Fourteen thin wires cross the back of the wrist between a controller on the forearm and a powered hand. They need a soft cover that moves with the wrist.

- It joins two rigid spigots that face each other, 53 mm from root to root with the wrist straight.
- Each spigot is a flat oval, 18 x 7 mm outside, plain for 5 mm from its root. Then comes a bead 0.6 mm high.
- A 2.5 mm cable tie goes round each end, on the plain length.
- Bending the wrist draws the spigots up to 35 mm further apart.
- The wires lie inside in side-to-side bends, 15.6 mm wide and 4.2 mm high, and must stay free to straighten.
- Sweat, rain and daily bending; it touches skin and clothing.
- 150 a year.

The cover has to grow from 53 to 88 mm without pulling on the hand, so folds must give the length and not the rubber's stretch. Between two 5 mm cuffs there are 43 mm for folds. Nine folds, each 4 mm deep, make 18 flanks of 4.66 mm, or 84 mm laid out. That gives 41 mm against the 35 needed.

I choose silicone, which bears sweat and skin. It is pressed round a folded core and blown off it. The widest fold inside measures about 60% more round than the neck, which silicone stretches over.

The cuffs are 0.25 mm a side smaller than the spigots, so they grip before the ties go on, and their wall is 1.25 mm. The slanting flanks come out near 0.64 mm, which keeps them limp. The narrowest inside is 17.5 x 6.5 mm, so the wires' bends fit.

CAD program (build123d, mm):

```python
"""Bellows."""

from build123d import *

CUT = Mode.SUBTRACT
STRETCH = 0.25  # a side, where silicone grips
BAND_AT = (88, 1.5, 0)
CASE_R = 32.5
CASE_L = 84
CASE_X = -9
OUTLET_Z = 9.2
CASE_SET_BACK = 8
BELLOWS_W, BELLOWS_H, BELLOWS_FOLDS, BELLOWS_CUFF, BELLOWS_WALL = 18, 7, 9, 5, 1
FOLD_DEPTH = 4


def at(place, *point):
    return tuple((place * Pos(*point)).position)


def on_band(angle, radius):
    return Rot(X=-angle) * Pos(0, 0, radius)


CASE = Pos(X=-CASE_SET_BACK) * on_band(180, CASE_R)
BELLOWS_FROM = Vector(at(Pos(BAND_AT) * CASE, CASE_X + CASE_L / 2 + 2.5, 0, OUTLET_Z))
BELLOWS_TO = Vector(167, 8, -30)
BELLOWS_LENGTH = round((BELLOWS_TO - BELLOWS_FROM).length)


def bellows_section(z, more):
    with BuildSketch(Plane.XY.offset(z)) as section:
        SlotOverall(BELLOWS_W + 2 * more, BELLOWS_H + 2 * more)
    return section.sketch.face()


def bellows_body(more):
    step = (BELLOWS_LENGTH - 2 * BELLOWS_CUFF) / (2 * BELLOWS_FOLDS)
    stations = [(0, 0), *[(BELLOWS_CUFF + k * step, FOLD_DEPTH * (k % 2)) for k in range(2 * BELLOWS_FOLDS + 1)], (BELLOWS_LENGTH, 0)]
    return Solid.make_loft([bellows_section(z, more + fold).outer_wire() for z, fold in stations], ruled=True)


with BuildPart() as part:
    add(bellows_body(BELLOWS_WALL))
    add(bellows_body(-STRETCH), mode=CUT)

result = part.part
```
